Under the middle of a robot's carton clamp, an air valve and a carton sensor need a common carrier between two beams whose centre lines lie at y ±100 mm. The valve, 0.33 kg and 112 by 50 mm, stands on top with two M4 screws 60 mm apart from below; the sensor, 56 by 22 mm with screws 44 mm apart, looks down at the carton, and its lead has to come up through a bush for a 12 mm hole. Spacer blocks 54 mm long and 40 mm wide hang the carrier 30 mm below the beams. A sliding jaw comes as near as x 95 mm, the space is free to y ±127, and 200 are built a year.

The load is under half a kilogram, shaken by the arm, so the carrier is a flat 6061 plate, laser-cut, drilled and powder-coated. It is 6 mm thick, which gives the sensor's M4 screws enough thread without nuts that would be hidden beside the valve.

Along x it measures 180 mm and so stays 5 mm clear of the jaw at its nearest. Across the beams it is 248 mm. Four 6.6 mm holes at x ±63, y ±100 take long screws through the blocks into the beams.

The valve sits in the middle, on two 4.5 mm holes. The sensor is set at x -20, y -62, beside the valve's footprint, so its screws can come through the plate without touching it. The 12 mm hole for the lead is on the same line at x 45, a short bend from the sensor.

The model, in CadQuery:

```python
"""Bridge."""

import cadquery as cq

CLEAR = {3: 3.4, 4: 4.5, 5: 5.5, 6: 6.6, 8: 9, 10: 11, 12: 13.5, 16: 17.5}
BEAM_Y = 100
SLIDE_W = 248
BRIDGE_L = 180
BRIDGE_T = 6
BLOCK_X = 63


def shifted(points, by):
    return [(x + by[0], y + by[1]) for x, y in points]


VALVE_SCREWS, SENSOR_AT, SENSOR_SCREWS = [(s * 30, 0) for s in (1, -1)], (-20, -62), [(s * 22, 0) for s in (1, -1)]
SENSOR_LEAD_AT = (45, -62)

result = (
    cq.Workplane("XY")
    .box(BRIDGE_L, SLIDE_W, BRIDGE_T, centered=(True, True, False))
    .edges("|Z")
    .fillet(5)
    .faces(">Z")
    .workplane(origin=(0, 0, 0))
    # sensor lead
    .pushPoints([SENSOR_LEAD_AT])
    .hole(12)
    # screws
    .rarray(2 * BLOCK_X, 2 * BEAM_Y, 2, 2)
    .hole(CLEAR[6])
    # valve screws
    .pushPoints(VALVE_SCREWS)
    .hole(CLEAR[4])
    # sensor screws, tapped M4
    .pushPoints(shifted(SENSOR_SCREWS, SENSOR_AT))
    .hole(4)
)
```
